This cover closes the rounded rear end of a hospital robot's low base. Datum: its rearmost point is y = 0, with y running into the robot, x = 0 in the middle and the floor at z = 0.

- Follow the deck above: an arc of radius 350 over ±30°, corners of radius 200, then flanks leaning 3°, 560 wide at y = 315. The side covers begin at y = 316 and the deck's edge at z = 208.5.
- Leave room for a foam bumper, z 39 to 71, which runs round the tail to y = 225.
- One post touches the inside of each flank at y = 249, with M4 threads at z = 70 and 180.
- A brake lever with a 44 wide grip pivots at y = 24, z = 96 and swings out from upright; its tip runs at radius 72. A hand must reach it.
- Two range sensors (18 hole) at x = ±110, z = 130 and a camera (12 hole) at x = 0, z = 190 look square to the surface.
- Wiped daily with disinfectant. 150 a year.

The cover is a deep curved wall, needed 150 times a year. That suits ABS sheet thermoformed over a raised tool, then routed and drilled. The wall is 4 mm. The 3° lean of the flanks, which the outline already has, lets the part come off the tool.

The wall runs from z = 48 to 208, half a millimetre under the deck's edge. Below z = 72 it is cut away as far as y = 235, which leaves the foam 1 mm above and 10 mm behind its end.

The lever's window is 76 wide and 90 high, from z = 84 to 174. That gives 16 mm for fingers on each side of the grip, and the tip passes the skin at about z = 165.

The four M4 holes are countersunk, so no screw heads stand out to catch a cloth. They sit at y = 249, behind the bumper's cut-out. Sensor and camera holes are drilled square to the curve, so the bezels seat all round.

The model, in OpenSCAD:

```openscad
// Tail cover. It shares its outline with the robot's nose and the tower above that, so some functions speak of these.
//
// y = 0 is the tail's rearmost point; only TAIL_POST_Y is measured from the front of the nose.

$fn = 96;
eps = 0.01;

NOSE_R = 350;
NOSE_ANGLE = 30;  // half of the nose arc
CORNER_R = 200;
SIDE_DRAFT = 3;
TOWER_DEPTH = 315;
LENGTH = 1100;
WALL = 4;
SIDE_ANGLE = 90 - SIDE_DRAFT;
CORNER_X = (NOSE_R - CORNER_R) * sin(NOSE_ANGLE);
CORNER_Y = NOSE_R - (NOSE_R - CORNER_R) * cos(NOSE_ANGLE);
HALF = CORNER_X + CORNER_R / cos(SIDE_DRAFT) + (TOWER_DEPTH - CORNER_Y) * tan(SIDE_DRAFT);
COVER_Z = 48;
NOTCH_Z = 72;  // the bumper lies in this notch of the nose and tail covers
NOTCH_Y = 235;
NOTCH_R = 7;
COVER_TOP = 208;
COVER_SCREW_Z = [70, 180];  // of the side and tail covers
LENS_HOLE = 12;
SONAR_HOLE = 18;
TAIL_SONARS = [[-110, 130], [110, 130]];  // x and z of the range sensors
TAIL_LENS_Z = 190;
ARC_STEP = 1;  // degrees between the points of the outline's arcs
SCREW = 4;
SCREW_CLEAR = 4.5;
BLOCK_HOLE_IN = 21;
TAIL_POST_Y = 850;
RELEASE_WINDOW = [76, 90];
RELEASE_WINDOW_R = 12;
RELEASE_WINDOW_Z = 129;
SIDES = [-1, 1];

// Half the tower's width on its flat sides.
function side_x(y, inset = 0) =
    HALF - inset / cos(SIDE_DRAFT) - (TOWER_DEPTH - y) * tan(SIDE_DRAFT);

function on_corner(angle, inset = 0) = [
    CORNER_X + (CORNER_R - inset) * sin(angle),
    CORNER_Y - (CORNER_R - inset) * cos(angle)
];

// The place that touches the nose at x, z and looks outward.
module on_nose(x, z) {
    translate([0, NOSE_R, z])
        rotate([0, 0, asin(x / NOSE_R)])
            rotate([90, 0, 0])
                translate([0, 0, NOSE_R])
                    children();
}

// The tower's outline, set in from the skin and closed at y = back.
module plan(inset = 0, back = TOWER_DEPTH) {
    nose = [for (a = [-NOSE_ANGLE : ARC_STEP : NOSE_ANGLE])
        [(NOSE_R - inset) * sin(a), NOSE_R - (NOSE_R - inset) * cos(a)]];
    right = [for (a = [NOSE_ANGLE + ARC_STEP : ARC_STEP : SIDE_ANGLE]) on_corner(a, inset)];
    left = [for (i = [len(right) - 1 : -1 : 0]) [-right[i].x, right[i].y]];
    x = side_x(back, inset);
    polygon(concat(nose, right, [[x, back], [-x, back]], left));
}

// The place of a post beside the cover; its x runs from its screw toward the cover.
module by_flank(side, y) {
    translate([side * side_x(y, WALL + BLOCK_HOLE_IN), y, 0])
        rotate([0, 0, 90 - side * (90 + SIDE_DRAFT)])
            children();
}

module cover_screws() {
    for (side = SIDES, z = COVER_SCREW_Z)
        by_flank(side, LENGTH - TAIL_POST_Y)
            translate([BLOCK_HOLE_IN + WALL, 0, z])
                rotate([0, 90, 0])
                    children();
}

// A hole down from z = 0.
module bore(d, depth) {
    translate([0, 0, -depth])
        cylinder(d = d, h = depth + eps);
}

// ISO 10642 head.
function sink_d(size) = 2.24 * size;

// A countersunk hole down from z = 0.
module sink(size, clear, depth) {
    head_r = sink_d(size) / 2;
    bore(clear, depth + eps);
    translate([0, 0, -head_r])
        cylinder(r1 = 0, r2 = head_r + eps, h = head_r + eps);
}

module rounded_rectangle(size, r) {
    offset(r = r)
        square([size.x - 2 * r, size.y - 2 * r], center = true);
}

// The room for the bumper, drawn as seen from the side.
module notch() {
    size = [NOTCH_Y + 20, NOTCH_Z - COVER_Z + 10];
    rotate([90, 0, 90])
        linear_extrude(2 * (HALF + 1), center = true)
            translate([NOTCH_Y, NOTCH_Z] - size / 2)
                rounded_rectangle(size, NOTCH_R);
}

// The nose or tail, or with a wall the room inside it.
module end_body(wall, z0, z1, back) {
    translate([0, 0, z0])
        linear_extrude(z1 - z0)
            plan(wall, back);
}

module end_cover() {
    difference() {
        end_body(0, COVER_Z, COVER_TOP, TOWER_DEPTH);
        end_body(WALL, COVER_Z - 1, COVER_TOP + 1, TOWER_DEPTH + 1);
        notch();
    }
}

module release_window() {
    translate([0, CORNER_Y, RELEASE_WINDOW_Z])
        rotate([90, 0, 0])
            linear_extrude(CORNER_Y + 1)
                rounded_rectangle(RELEASE_WINDOW, RELEASE_WINDOW_R);
}

difference() {
    end_cover();
    release_window();
    for (p = TAIL_SONARS)
        on_nose(p[0], p[1])
            bore(SONAR_HOLE, 2 * WALL);
    on_nose(0, TAIL_LENS_Z)
        bore(LENS_HOLE, 2 * WALL);
    cover_screws()
        sink(SCREW, SCREW_CLEAR, WALL);
}
```
